- In a robot's shoulder a 19.4 mm cable bundle rises from a tube and twists ±170° right beside a motor. This part keeps the two apart.
- Datum: centre of the tube's flat top collar, x toward the motor, z up.
- Tube: its bore is 25 mm, and its mouth is flared to 28 mm over the top 1.5 mm; the collar is 43 mm across, with two M3 screws at (0, ±18) that can hold this part too.
- Motor: underside at z = 2.7, near face at x = 3, moving 1 mm up or down for belt tension. The lower corner of its body is notched 9.2 mm both ways.
- The bundle leans away from the motor as it rises, and has left it by about z = 17.
- Greased cables rub on the part for years.
- 500 a year.

The motor overhangs the tube's mouth, so there is room only for thin sheet, and the notch in the motor's corner is the one way past. I use 0.61 mm stainless steel. It needs no coating that the cables could wear off, and tumbling smooths the cut edges.

Two feet lie on the collar under the tube's own screws. From their front edge at x = 10.5 the sheet folds back at 45° through the motor's notch. At x = 1.5 it turns upright and runs to z = 19, about 0.9 mm from the motor's face. The slope leads the bundle out from under the motor, and the upright blade keeps it off the face.

The blade is 28 mm wide, like the mouth. The sheet between the feet is cut away to free the opening. A straight lower edge, clear of the feet's bend, would cross the opening at x = 8.9, z = 2.7, which is 3.6 mm inside the wall of the bore, and cables that lie on that side would rub on the cut edge or slip behind it. So the blade ends in a round tongue that runs 5.1 mm further down the slope, to x = 12.5, z = -0.9, where its edge lies in the flare of the mouth, 0.45 mm off the tube. Its radius of 18 mm follows the flare and takes the tongue's ends outside the mouth; with 10 mm they would stand 3 mm clear of the rim, and thin leads could slip behind. The tongue points into the die when the feet are folded, so a gap of 25 mm in both punch and die leaves it flat. The feet span 42 mm, about the width of the collar. Two bends on a press brake finish it.

The part in build123d (millimetres):

```python
"""Harness guard. A smooth blade that leads the twisting harness past the J2 motor. Its two feet are folded back under the screws of the waist tube."""

import math
from typing import NamedTuple
from build123d import *

AXIS = (0, 0)
SHIM_SHEET = 0.61
CLEARANCE = {3: 3.4, 4: 4.5, 5: 5.5, 10: 11}


def circle_of(centre, pcd, count, first=0):
    """The places on a bolt circle."""
    turns = [math.radians(first + 360 * k / count) for k in range(count)]
    return [(centre[0] + pcd / 2 * math.cos(t), centre[1] + pcd / 2 * math.sin(t)) for t in turns]


class Hollow(NamedTuple):
    """A closed strain wave unit with a hollow input shaft. It seats on z = 0 and its output faces +z."""
    size: int
    ratio: int
    flange: float
    thick: float
    pcd: float
    screw: int
    body: float
    depth: float
    out_z: float
    out_d: float
    out_pcd: float
    out_count: int
    out_screw: int
    in_z: float
    in_d: float
    in_pcd: float
    shaft: float
    bore: float
    grams: tuple


UNIT_25 = Hollow(25, 80, 115, 9, 102, 4, 90, 27.5, 21, 76, 57, 12, 4, 33.5, 42, 35.5, 35, 29, (1420, 420, 200, 8))
GUARD_FOLD, GUARD_BACK, GUARD_HEIGHT, GUARD_FOOT, GUARD_BENDS = 11, 1.5, 19, 4.5, (0.8, 1)  # the sheet between harness and J2 motor
GUARD_WIDTHS, GUARD_SLANT = (28, 42), (3, 10)  # of its blade and over its feet; where, up the slant, the blade begins and the feet end
GUARD_TONGUE = (-2.1, 18)  # where, on that slant, the blade's tongue ends in the flare of the tube's mouth, and its radius


def block(x0, x1, y0, y1, z0, z1):
    return Solid.make_box(x1 - x0, y1 - y0, z1 - z0, Plane((x0, y0, z0)))


def tube_screws(unit):
    return circle_of(AXIS, unit.bore + 7, 2, 90)


t, mitre, blade, (tight, easy) = SHIM_SHEET, math.tan(math.pi / 8), GUARD_WIDTHS[0] / 2, GUARD_BENDS
knee = t + GUARD_FOLD - GUARD_BACK
bends = {(GUARD_BACK, knee): easy + t, (GUARD_FOLD, t): tight, (GUARD_FOLD + t / mitre, 0): tight + t, (GUARD_BACK + t, knee + t * mitre): easy}
corners, slant = list(bends), Location((GUARD_FOLD, 0, t), (0, -135, 0))
with BuildPart() as guard:
    with BuildSketch(Plane.XZ) as side:
        Polygon(*corners[:2], (-GUARD_FOOT, t), (-GUARD_FOOT, 0), *corners[2:], (GUARD_BACK + t, GUARD_HEIGHT), (GUARD_BACK, GUARD_HEIGHT), align=None)
        for corner, radius in bends.items():
            fillet(side.vertices().sort_by_distance(corner)[0], radius)
    extrude(amount=GUARD_WIDTHS[1] / 2, both=True)
    add([block(-GUARD_FOOT, GUARD_FOLD, -blade, blade, 0, 2 * t), slant * block(-5, GUARD_SLANT[0], -blade, blade, -5, 5)], mode=Mode.SUBTRACT)
    add([slant * block(GUARD_SLANT[1], 50, y, y + blade, -30, 1) for y in (blade, -2 * blade)], mode=Mode.SUBTRACT)
    tip, tongue_r = GUARD_TONGUE  # the tongue stays flat with the slope, between the folded feet
    add(slant * block(-5, GUARD_SLANT[0] + 1, -blade, blade, -t, 0) & slant * Pos(tip + tongue_r, 0, -1) * Solid.make_cylinder(tongue_r, 2))
    with Locations(*tube_screws(UNIT_25)):
        Hole(CLEARANCE[3] / 2)

result = guard.part
```
